Design the sliding leg of a truck's stabilizer. It runs inside an upright square sleeve, 164 mm clear inside, and moves down by up to 400 mm; the road lies within that travel. Heights count from the sleeve's lower mouth, with the leg drawn in.

- A hydraulic cylinder stands inside the leg. It is 125 mm across at its thickest, and its lower eye is 142 mm wide.
- The cylinder's lower pin, 50 mm in diameter less 0.08 mm for play, passes through the leg at −40 mm. Its upper pin, also 50 mm, is fixed in the sleeve at +790 mm, and the leg must stay below it.
- A foot plate is welded on at −90 mm.

The cylinder pushes with up to 165 kN. Expect mud, grit and wash water. We need 20 a year.

The leg has to guide the foot and house the cylinder, so a square tube does both. I saw it from 160 x 160 x 8 box in S355. That leaves 2 mm to the sleeve on each side, and 144 mm inside for the 142 mm eye.

The push enters at the lower pin, only 50 mm above the foot, so the long upper part is a guide and not a column. The pin hole is drilled through both walls. Its bearing stress is 165,000 / (2 x 8 x 50) = 206 N/mm², which S355 takes.

At 830 mm long, the leg ends 25 mm below the upper pin's surface. Fully out, 340 mm still lies in the sleeve. Paint follows after the foot is welded on.

The foot closes the leg's lower end, and the pin fills its hole. Without a drain, wash water and mud would gather round the cylinder's lower eye, where they rust the tube and can freeze. So the two walls without a pin hole each have a half-round notch of 15 mm radius in their lower edge, and the foot's weld must leave these open.

CAD program (build123d, mm):

```python
"""Leg. z = 0 is its lower end, 90 mm below the sleeve's mouth; LEG_BOTTOM and LEG_PIN_Z are heights above the road, with the leg drawn in."""

from collections import namedtuple
from build123d import *

X, Y, Z = "X", "Y", "Z"
LEFT = (1, 0, 0)
BACK = (0, 1, 0)
UP = (0, 0, 1)
CUT = Mode.SUBTRACT
Lug = namedtuple("Lug", "pin width height thickness gap")  # height: from the base to the pin
MEDIUM_LUG = Lug(50, 120, 130, 25, 60)
Member = namedtuple("Member", "axis width height wall length")  # a sawn box section
LEG_SIZE = 160
LEG_BOTTOM = 250
LEG = Member(Z, LEG_SIZE, LEG_SIZE, 8, 830)
LEG_PIN_Z = 300
DRAIN_D = 30  # half-round notches at the lower edge; the foot's weld leaves them open


def across(axis, at):
    return {X: Plane.YZ.offset(at), Y: Plane.XZ.offset(-at), Z: Plane.XY.offset(at)}[axis]


def push(sketch, axis, start, end, mode=Mode.ADD):
    extrude(across(axis, start) * sketch, amount=end - start, dir={X: LEFT, Y: BACK, Z: UP}[axis], mode=mode)


def rounds(axis, start, end, diameter, *centres, mode=Mode.ADD):
    with BuildSketch() as sketch:
        with Locations(*centres or [(0, 0)]):
            Circle(diameter / 2)
    push(sketch.sketch, axis, start, end, mode)


def holes(axis, start, end, diameter, *centres):
    rounds(axis, start, end, diameter, *centres, mode=CUT)


def pads(axis, start, end, width, height, *centres, radius=0, mode=Mode.ADD):
    with BuildSketch() as sketch:
        with Locations(*centres or [(0, 0)]):
            RectangleRounded(width, height, radius) if radius else Rectangle(width, height)
    push(sketch.sketch, axis, start, end, mode)


def slots(axis, start, end, width, height, *centres, radius=0):
    pads(axis, start, end, width, height, *centres, radius=radius, mode=CUT)


def box_section(axis, start, end, width, height, wall, centre=(0, 0)):
    pads(axis, start, end, width, height, centre, radius=2 * wall)
    slots(axis, start, end, width - 2 * wall, height - 2 * wall, centre, radius=wall)


def member(size):
    with BuildPart() as piece:
        box_section(size.axis, 0, size.length, size.width, size.height, size.wall)
    return piece.part


with BuildPart() as piece:
    add(member(LEG))
    holes(X, -LEG_SIZE, LEG_SIZE, MEDIUM_LUG.pin, (0, LEG_PIN_Z - LEG_BOTTOM))
    holes(Y, -LEG_SIZE, LEG_SIZE, DRAIN_D, (0, 0))

result = piece.part
```
